A lifting machine is clamped across the two forks of a pallet truck. Its welded base needs an upright plate across each end, to close it and stiffen it between the forks. We need 80 a year.

Sizes are in mm, sideways from the middle between the forks and up from the floor.
- Forks: 115 to 280 on both sides, 30 to 85 high, their upper edges rounded to 7. The base is lowered over them.
- Horizontal base plate: butts against the cheek's inner face, 85 to 97.7 high, from -425 to 335. Nothing may stand above it.
- Side bars, 308 to 327 on both sides, and a fascia, -406 to -393, also butt against the inner face and are welded to it.
- Clamp bars lie under the forks, with their tops at 30. Stay above them.
- Load: up to 2.6 kNm of sideways tipping moment, shared by two cheeks.
- Indoors; hands and feet come near the edges.

The outline is flat with two notches, so I laser-cut it from 12.7 mm S235, which welds readily to the base plate.

It runs from -425 to 335 and ends flush with the plate's top at 97.7. Each notch is 169 wide, which leaves 2 mm on either side of a fork for lowering the base. Its roof at 85 lies on the fork.

Over the forks only 12.7 mm of height remains, but there the base rests on the fork. Between them the cheek is 62.7 deep. If half the moment, 1.3 kNm, passed through this section alone, it would see 1.3e6 / 8,320 = 156 MPa; the base plate welded to it takes part of that.

The lower edge at 35 clears the clamp bars by 5. The edges are broken before powder coating, because people touch them.

The model, in CadQuery:

```python
"""Base cheek, drawn lying flat: x runs sideways from the middle between the forks, y up from the floor."""

import cadquery as cq

THICK = 12.7
FORK_TOP = 85
FORK_W = 165
FORK_ACROSS = 560
FORK_Y = (FORK_ACROSS - FORK_W) / 2
NEAR = -425
BASE_FAR = 335
CHEEK_LOW = 35
BASE_TOP = FORK_TOP + THICK


def span(x0, x1, y0, y1, radius):
    """A plate between these edges, with rounded corners."""
    return (
        cq.Workplane("XY", origin=(x0, y0, 0))
        .box(x1 - x0, y1 - y0, THICK, centered=False)
        .edges("|Z")
        .fillet(radius)
    )


cheek = span(NEAR, BASE_FAR, CHEEK_LOW, BASE_TOP, 2)
for y in (-FORK_Y, FORK_Y):  # it straddles the forks
    cheek = cheek.cut(span(y - FORK_W / 2 - 2, y + FORK_W / 2 + 2, 0, FORK_TOP, 3))

result = cheek
```
